People who walk with our pallet truck steer it by a folding tiller. The tiller hinges on one level pin, which is yours to design.

Centre plane of the tiller as datum, in mm:

- two fixed cheeks, each 10 thick, with 16 bores, from ±49 to ±59;
- two tiller lugs between them, 12 thick, from ±35 to ±47, with lined bushes of 16 bore.

The tiller swings through 80° and ends against a stop 25.6 from the hinge. A user leaning on the handle with 300 N, 440 above the hinge, therefore puts about 5.4 kN on the pin.

It has to go in from the left and be secured from the right with an ordinary M8 screw and a 24 washer, so that a hire fitter can replace the pin with a hex key. The pin is in view, indoors. One per truck; a hundred trucks a year.

The worst load comes from leaning on the stop: 5.4 kN, half at each side. Lug and cheek centres are 13 mm apart, so the pin bends with 2.7 × 13 = 35 N m. On a 16 mm pin, bored for its thread, that is about 93 MPa, well within C45, and no hardening is needed for a hand-moved joint. Zinc plating keeps it presentable.

The shank is turned to 15.96 for an easy fit in cheeks and bushes. A head 24 across and 3 thick rests on the left cheek. From under the head the shank is 119 long, 1 more than the nominal width over both cheeks, so it stands proud on the right. A flush shank of 118 leaves nothing for the welded cheeks' tolerance: where they come out a few tenths wider, the washer bears on the cheek and pulls the two together. With the extra 1, the washer bears on the pin's end and holds it in, with about 1 of end play.

An M8 thread, 18 deep, takes the screw. The pin runs free in its bores, so with a plain round head it turns with the key, and the screw can be neither tightened nor undone. The head therefore has a hexagon socket in its outer face, 8 across flats and 6 deep, for a second hex key. The socket is broached in a drilled hole of 8.2, which runs 3 deeper to take the chips. Pin and head are one turned piece, so nothing on the left can come loose.

CAD program (build123d, mm):

```python
"""Hinge pin."""

import math
from build123d import *

PITCH = {3: 0.5, 4: 0.7, 5: 0.8, 6: 1, 8: 1.25, 10: 1.5, 12: 1.75}
LEAD_IN = 0.5
SHAFT_PLAY = 0.04
END_TAP = 18
FOOT_IN = 49
FOOT_CHEEK = 10
FOOT_OUT = FOOT_IN + FOOT_CHEEK
HINGE_PIN = 16
HINGE_HEAD = 24
HINGE_HEAD_T = 3
HEAD_FACE = -FOOT_OUT - HINGE_HEAD_T
PIN_END = FOOT_OUT + 1  # proud of the cheek, so that the washer bears on the pin
SOCKET = 8  # across flats
SOCKET_DEPTH = 6
SOCKET_DRILL = 8.2
CHIP_ROOM = 3


def plane_z(z):
    return Plane.XY.offset(z)


def on(plane, points, flip=False):
    """Places at points of a plane, with z along its normal, or against it."""
    return [plane.location * Pos(*p) * Rot(180 * flip, 0, 0) for p in points]


def outline(*corners):
    """A face from corners (u, v) or (u, v, radius)."""
    points, edges, ends = [Vector(c[0], c[1]) for c in corners], [], []
    for k, corner in enumerate(corners):
        p, r = points[k], corner[2] if len(corner) > 2 else 0
        a, b = (points[k - 1] - p).normalized(), (points[(k + 1) % len(points)] - p).normalized()
        half = math.acos(max(-1, min(1, a.dot(b)))) / 2
        ends.append((p + a * (r / math.tan(half)), p + b * (r / math.tan(half))))
        edges.append([Edge.make_three_point_arc(ends[k][0], p + (a + b).normalized() * (r / math.sin(half) - r), ends[k][1])] if r else [])
    for k in range(len(corners)):
        start, end = ends[k][1], ends[(k + 1) % len(corners)][0]
        if (end - start).length > 1e-6:
            edges[k].append(Edge.make_line(start, end))
    face = Face(Wire([e for run in edges for e in run]))
    return face if face.normal_at().Z > 0 else -face


CUT = Mode.SUBTRACT


def turned(*profile, mode=Mode.ADD, place=Location()):
    """Revolves corners (radius, z) about z."""
    revolve(place * (Plane.XZ * outline(*profile)), Axis.Z.located(place), mode=mode)


def sleeve(bore, d, start, end, c=LEAD_IN):
    """A round bar or tube with broken outer edges."""
    turned((bore / 2, start), (d / 2 - c, start), (d / 2, start + c), (d / 2, end - c), (d / 2 - c, end), (bore / 2, end))


def drill_depth(d, depth):
    return depth + 3 * PITCH[d]


def tapped(d, depth, places):
    """Blind threads; z of each place points out of the metal."""
    core, floor = (d - PITCH[d]) / 2, drill_depth(d, depth)
    for place in places:
        turned((0, 1), (d / 2, 1), (d / 2, -depth), (core, -depth), (core, -floor), (0, -floor - 0.6 * core), mode=CUT, place=place)


with BuildPart() as pin:
    sleeve(0, HINGE_PIN - SHAFT_PLAY, -FOOT_OUT - 1, PIN_END)
    sleeve(0, HINGE_HEAD, -FOOT_OUT - HINGE_HEAD_T, -FOOT_OUT)
    tapped(8, END_TAP, on(plane_z(PIN_END), [(0, 0)]))
    # A second hex key holds the pin here while the screw is turned; the socket is broached in a drilled hole.
    r, floor = SOCKET_DRILL / 2, HEAD_FACE + SOCKET_DEPTH + CHIP_ROOM
    turned((0, HEAD_FACE - 1), (r, HEAD_FACE - 1), (r, floor), (0, floor + 0.6 * r), mode=CUT)
    with BuildSketch(plane_z(HEAD_FACE)):
        RegularPolygon(SOCKET / 2, 6, major_radius=False)
    extrude(amount=SOCKET_DEPTH, mode=CUT)

result = pin.part
```
